Design the closed lower end of a lift cylinder. It passes the ram's force to the truck and lets the oil in. 40 a year.

Heights are from the face on which the cylinder stands.
- Below is a 60 mm square foot, 30 mm high, with a 20 mm hole that centres the cylinder.
- The barrel is 50 mm outside and 40 mm inside, and must join the base permanently and oil-tight.
- The piston, 39.7 mm across, comes to rest at 70 mm. Its seal must not run where joining has distorted the bore.
- The hose arrives from the side, 18 mm up, with a G 1/4 hollow bolt reaching 11 mm in and a sealing face up to 23 mm across.
- Working pressure is up to 200 bar, proof pressure 300. At the end of the stroke 25.1 kN tries to pull barrel and base apart.

The joint is a weld, so the base is S355, turned from bar. Its upper edge carries half of a V-groove, 4 mm deep. On that depth alone, 25.1 kN gives 25,100 / (π × 46 × 4) = 43 MPa, and the proof pressure 65.

A 39.7 mm pilot rises 25 mm into the barrel. It centres the barrel, backs the weld, and ends at 70 mm, so the piston rests 25 mm above the seam, clear of the distorted bore.

A 19.8 mm spigot drops 20 mm into the foot; the 50 mm shoulder round it carries the load. The port needs a flat: across 23 mm the round side falls away by 2.8 mm, so the spot face is 3 mm deep. From there a 6 mm hole meets an 8 mm oil way up the middle. A shallow 24 mm recess on top lets the oil spread under the resting piston.

The model, in CadQuery:

```python
"""Cylinder base."""

import cadquery as cq

OIL_PORT = 13.16
FOOT_SPIGOT = 20
CYLINDER_BASE_H = 45
PORT_H = 18
BASE_PILOT, BEVEL_DEPTH, BEVEL_W = 25, 4, 3  # the pilot backs the V-groove of the pressure weld, and keeps the piston clear of its heat
PORT_SPOT_D, PORT_SPOT, PORT_TAP, PORT_CORE, OIL_WAY, BASE_RECESS_D, BASE_RECESS = 23, 3, 14, 11.8, 8, 24, 3
BARREL_D = 50
BORE = 40

h, pilot = CYLINDER_BASE_H, (BORE - 0.3) / 2
base = (
    cq.Workplane("XZ")
    .polyline([(0, -20), (FOOT_SPIGOT / 2 - 1, -20), (FOOT_SPIGOT / 2 - 0.1, -19), (FOOT_SPIGOT / 2 - 0.1, 0), (BARREL_D / 2, 0), (BARREL_D / 2, h - BEVEL_W),
               (BARREL_D / 2 - BEVEL_DEPTH, h), (pilot, h), (pilot, h + BASE_PILOT - 1), (pilot - 1, h + BASE_PILOT), (0, h + BASE_PILOT)])
    .close()
    .revolve(360, (0, 0, 0), (0, 1, 0))
)

top = cq.Workplane("XY", origin=(0, 0, h + BASE_PILOT))
base = base.copyWorkplane(top).circle(BASE_RECESS_D / 2).cutBlind(-BASE_RECESS)
base = base.copyWorkplane(top).circle(OIL_WAY / 2).cutBlind(-(h + BASE_PILOT - PORT_H + OIL_WAY / 2))  # oil way

port = cq.Workplane("XZ", origin=(0, -BARREL_D / 2, PORT_H))
base = base.copyWorkplane(port).circle(6 / 2).cutBlind(-BARREL_D / 2)
for d, depth in ((PORT_SPOT_D, 0), (OIL_PORT, PORT_TAP), (PORT_CORE, PORT_TAP + 2.5)):
    base = base.copyWorkplane(port).circle(d / 2).cutBlind(-(PORT_SPOT + depth))

result = base
```
